- Job: one half of a two-axis joint at the end of a leg of a motion platform.
- Datum: the joint's centre. The seat lies 37 mm below it: a recess 42.2 mm (along the pivot) × 44.2 mm, 2 mm deep, corner radius 4, with four M5 screws at 28 × 31 mm.
- Pivot: 8 mm pins in drawn-cup needle bearings, 12 mm outside and 12 long, one on each side. The pins' heads begin 25.3 mm from the centre.
- Between the bearings sits a cross block that measures 25.8 mm over its 14 mm thrust washers. It needs about 0.2 mm of end play.
- The joint's other half has the same shape round its pivot, and holds the block's other axis from the opposite side. Both axes must tilt 45 degrees at once, or one about 60 with the other at 15.
- Load: 1,350 N, push or pull, up to about 60 degrees off the seat's normal.
- Indoors; 540 a year.

The two forks must pass each other at 45 degrees on both axes, and at about 60 on one, so the ears can't be plain slabs. Each has a round of 9.5 mm radius at the pivot and narrows to a 13 mm waist below it, where the other fork's ear swings past.

The ears are 8 mm thick, too short for a 12 mm bearing. A 17 mm boss on each lengthens the seat to 12 mm and leaves 2.5 mm of wall round the cup. The gap of 26 mm gives the 0.2 mm of end play, and a 1.5 mm lead-in guides the washers in.

With both axes at 45 degrees one ear may take 955 N along the pivot. At its root that is 955 × 29 / (19 × 8²/6) = 137 MPa. Each ear also takes half of the 675 N across the pivot, which adds 337.5 × 29 / (8 × 19²/6) = 20 MPa, and half of the 675 N straight push or pull, 2 mm off the ear's middle, which adds 6: 163 MPa in all. With the leg tilted 60 degrees along the pivot and 15 round it, one ear may take 1,169 N along the pivot, and the same sum gives 167 + 5 + 5 = 177 MPa. C45 steel yields above 300 MPa, so it needs no heat treatment. The yoke is milled from the solid and blackened.

The 8 mm base, 42 × 44 mm, drops into the recess, which locates and squares it; the four screws clamp it and take the pull.

The part in build123d (millimetres):

```python
"""Joint yoke."""

import math
from build123d import *

CLEAR = {3: 3.4, 4: 4.5, 5: 5.5}
YOKE_W, YOKE_L, YOKE_BASE, YOKE_H, YOKE_R = 42, 44, 8, 37, 5
FORK, EAR_R, FORK_LEAD, BOSS_D = 26, 9.5, 1.5, 17
WAIST_W, WAIST_R = 13, 11  # the ears of two yokes pass each other at their waists
YOKE_BOLTS = (28, 31)
CUP_D = 12
CUP_L = 12
CUP_SEAT = 11.98
BOSS_SPAN = FORK + 2 * CUP_L


def grid(width, height, x=0, y=0):
    """The corners of a rectangle."""
    return [(x + a * width / 2, y + b * height / 2) for a, b in ((1, 1), (-1, 1), (-1, -1), (1, -1))]


def row(pitch, count):
    return [(k - (count - 1) / 2) * pitch for k in range(count)]


WAIST_Y = WAIST_W / 2 + WAIST_R  # the centre of the waist's arc, which runs out of the ear's round
WAIST_Z = -math.sqrt((EAR_R + WAIST_R) ** 2 - WAIST_Y ** 2)


def fork(root):
    """Two waisted ears with the bosses of the needle bearings and a lead-in for the cross, down to their root."""
    with BuildPart() as ears:
        with BuildSketch(Plane.YZ):
            Circle(EAR_R)
            Polygon((0, 0), (-WAIST_Y, WAIST_Z), (-WAIST_Y, -root), (WAIST_Y, -root), (WAIST_Y, WAIST_Z), align=None)
            Rectangle(2 * EAR_R, 2 * root, mode=Mode.INTERSECT)
            with Locations(*[(y, WAIST_Z) for y in row(2 * WAIST_Y, 2)]):
                Circle(WAIST_R, mode=Mode.SUBTRACT)
        extrude(amount=YOKE_W / 2, both=True)
        with Locations(Rot(0, 90, 0)):
            Cylinder(BOSS_D / 2, BOSS_SPAN)
            Hole(CUP_SEAT / 2)
        chamfer([edge for edge in ears.edges().filter_by(GeomType.CIRCLE) if edge.radius < CUP_D / 2], 0.3)
        Box(FORK, YOKE_L, 2 * root, mode=Mode.SUBTRACT)
        with BuildSketch(Plane.XZ):
            with Locations((0, EAR_R)):
                Trapezoid(FORK + 4 * FORK_LEAD, 2 * FORK_LEAD, 45, rotation=180)
        extrude(amount=EAR_R, both=True, mode=Mode.SUBTRACT)
    return ears.part


with BuildPart() as yoke:
    add(fork(YOKE_H - YOKE_BASE))
    with BuildSketch(Plane.XY.offset(-YOKE_H)):
        RectangleRounded(YOKE_W, YOKE_L, YOKE_R)
        with Locations(*grid(*YOKE_BOLTS)):
            Circle(CLEAR[5] / 2, mode=Mode.SUBTRACT)
    extrude(amount=YOKE_BASE)

result = yoke.part
```
